This is the flat base of a 0.5 kg indoor robot; one is needed. Measure from the front axle's middle, x rearward and y right. Three gearmotors 18.8 mm wide hang under it, with lugs 4 x 8 x 1.5 mm at (22, ±60.6) and (132, 0). The front wheels' inner faces lie at y ±77. The 100 mm rear wheels turn at x 154, 11.25 mm below the underside, between y ±16.4 and ±19.4 (±21.4 at their screw heads), and push up with 3 N. Posts with 2 x 8 mm tenons stand at (-4.5, ±17), and a 2 x 10 mm mast, loaded in bending, at (9, 0). Beech sticks 10 mm wide and 2 mm thick are glued across the underside: one at x -3 takes the posts' tenons, and three stacked at x 9 make the mast's socket 9 mm deep. Two circuit boards with 1.8 mm solder tails lie on top, cornered at (20.5, -69) and (12, 8). M3 screws pass at (19.5, 12), (53, 12), (53, 46), (86.5, -61.4), (86.5, -33.4), (24, -4), (78, 20) and (78, 56). Motor leads with 5.9 mm plugs rise at (62, 33.5).

A flat plate with dozens of openings, made once, suits laser cutting. Acrylic 3 mm thick takes glue well, and motors and posts can be glued to it.

The width of 140 mm brings the edges flush with the front motors' outer sides (60.6 + 9.4 = 70) and leaves 7 mm to the wheels. The plate is 160 mm long and starts 8 mm ahead of the axle. Two slots, 50 x 20 mm and open at the rear, clear the wheels by 3.3 mm in front. Between them a 20 mm tongue carries the rear motor. At its root 3 N × 52 mm / 30 mm³ gives 5 MPa.

Holes 0.3 mm larger than the lugs locate the motors. The mast's mortise has only 0.15 mm of play, because it takes bending. Windows under the solder tails let both boards lie flat without spacers. A slot of 24 x 7 mm passes the leads with their plugs on. The wheel slots and rectangular windows have 1 mm corner radii.

The model, in build123d:

```python
"""Deck."""

from collections import namedtuple
from build123d import *

SHEET = 3  # black acrylic
STICK_W = 10
STICK_T = 2
PLAY = 0.3  # in the posts' mortises and the holes for the motors' lugs
CORNER_R = 1  # loaded inside corners of acrylic, and corners that a hand meets
WHEELBASE = 154
TT_T = 18.8
TT_LUG_X = 22
TT_LUG_L = 4
TT_LUG_W = 8
DECK_L, DECK_W, DECK_FRONT = 160, 140, -8
SLOT_L, SLOT_W, TONGUE_W = 50, 20, 20
WIRE_SLOT_X, WIRE_SLOT_L, WIRE_SLOT_W = 62, 24, 7  # the motor leads come up here with their plugs on
MOTOR_Y = (DECK_W - TT_T) / 2
TENON_W = 8
MAST_PLAY = 0.15
POST_X = -4.5
POST_PITCH = 34
MAST_X = 9
PITCH = 2.54
UNO_X = 20.5
UNO_Y = -69
UNO_HOLES = (14, 2.5), (15.2, 50.8), (66, 7.6), (66, 35.6)
UNO_FAR_ROW = 20 * PITCH
UNO_USB = (1.9, 38.1)
UNO_CHIP = (46.4, 16.4)
UNO_ICSP = (64.9, 27.9)
UNO_CRYSTAL = (18.9, 26.2)
UNO_USB_ICSP = (18.3, 46)
UNO_SCREWS = [(UNO_X + x, UNO_Y + y) for x, y in UNO_HOLES[2:]]  # the two holes that have room for an M3 head
UNO_WINDOWS = [(36.8, 3, 20.5, 3), (57.2, 3, 15.5, 3), (41.2, UNO_FAR_ROW, 48, 3), (*UNO_CHIP, 36, 10), (*UNO_ICSP, 5.5, 7.5), (6, UNO_USB[1], 9, 16), (*UNO_CRYSTAL, 8, 3)]  # x, y and size of the deck's openings for solder tails
UNO_SIDE_WINDOWS = (7.5, 5.7, 11, 8), (UNO_USB_ICSP[0], 47.8, 8, 9)  # these run into the left gearmotor's seat and the long window
BLOCK_X = 30.5
BLOCK_Y = -4
PACK_X = 74
PACK_Y = 38
CRADLE_SCREWS = [(BLOCK_X - 6.5, BLOCK_Y), *[(PACK_X + 4, PACK_Y + y) for y in (-18, 18)]]
M3_HOLE = 3.4
BOARD_X = 12
BOARD_Y = 8
BOARD_HOLES = (7.5, 4), (41, 4), (41, 38)
BOARD_SCREWS = [(BOARD_X + x, BOARD_Y + y) for x, y in BOARD_HOLES]
TAIL_WINDOW = 3  # width of the deck's opening under a row of solder tails
Series = namedtuple("Series", "pitch end width offset height wall floor mated hole pin")
XH = Series(2.5, 2.45, 5.75, 0.525, 7, 0.8, 2, 9.8, 1, 0.64)  # JST XH
PH = Series(2, 1.95, 4.5, 0.55, 6, 0.5, 1.8, 8, 0.75, 0.5)  # JST PH, for the motors
ZH = Series(1.5, 1.5, 3.5, 0.45, 4.5, 0.5, 1, 5.6, 0.7, 0.5)  # JST ZH
SOCKETS = {  # x, y, angle, series, pins
    "left": (29.5, 18.5, 90, PH, 2), "rear": (29.5, 25.5, 90, PH, 2), "right": (29.5, 32.5, 90, PH, 2),
    "pack": (16, 56, 90, XH, 2), "block": (20, 18.75, 90, ZH, 2), "servo": (20, 28.5, 90, XH, 3), "sensor": (20, 40.75, 90, XH, 4),
    "controller": (25.75, 11.5, 0, XH, 5), "drive": (27, 4.5, 0, XH, 6)}
SWITCH_AT = (30, 52.5)
SWITCH_PITCH = 4.7
SWITCH_ROWS = 4.8
AHEAD = (Align.MIN, Align.CENTER)


def row(count, pitch):
    """Evenly spaced places about 0."""
    return [(k - (count - 1) / 2) * pitch for k in range(count)]


with BuildPart() as deck:
    with BuildSketch() as plan:
        with Locations((DECK_FRONT, 0)):
            Rectangle(DECK_L, DECK_W, align=AHEAD)
        with Locations(*[(DECK_FRONT + DECK_L - SLOT_L, y) for y in row(2, TONGUE_W + SLOT_W)]):
            RectangleRounded(2 * SLOT_L, SLOT_W, CORNER_R, align=AHEAD, mode=Mode.SUBTRACT)
        fillet(plan.vertices().group_by(Axis.X)[0] + plan.vertices().group_by(Axis.X)[-1], CORNER_R)
        with Locations(*[(POST_X, y) for y in row(2, POST_PITCH)]):
            Rectangle(STICK_T + PLAY, TENON_W + PLAY, mode=Mode.SUBTRACT)
        with Locations((MAST_X, 0)):
            Rectangle(STICK_T + MAST_PLAY, STICK_W + MAST_PLAY, mode=Mode.SUBTRACT)
        with Locations((WHEELBASE - TT_LUG_X, 0), *[(TT_LUG_X, y) for y in row(2, 2 * MOTOR_Y)]):  # locate the gearmotors
            Rectangle(TT_LUG_L + PLAY, TT_LUG_W + PLAY, mode=Mode.SUBTRACT)
        with Locations(*BOARD_SCREWS, *UNO_SCREWS, *CRADLE_SCREWS):
            Circle(M3_HOLE / 2, mode=Mode.SUBTRACT)
        with Locations((WIRE_SLOT_X, BOARD_Y + SOCKETS["rear"][1])):
            SlotOverall(WIRE_SLOT_L, WIRE_SLOT_W, rotation=90, mode=Mode.SUBTRACT)
        for x, y, length, width in (*UNO_WINDOWS, *UNO_SIDE_WINDOWS):
            with Locations((UNO_X + x, UNO_Y + y)):
                RectangleRounded(length, width, CORNER_R, mode=Mode.SUBTRACT)
        for x, y, angle, series, pins in SOCKETS.values():
            with Locations((BOARD_X + x, BOARD_Y + y)):
                SlotCenterToCenter((pins - 1) * series.pitch, TAIL_WINDOW, rotation=angle, mode=Mode.SUBTRACT)
        with Locations((BOARD_X + SWITCH_AT[0], BOARD_Y + SWITCH_AT[1])):
            RectangleRounded(SWITCH_ROWS + TAIL_WINDOW + 0.5, 2 * SWITCH_PITCH + TAIL_WINDOW + 0.5, CORNER_R, mode=Mode.SUBTRACT)
    extrude(amount=SHEET)

result = deck.part
```
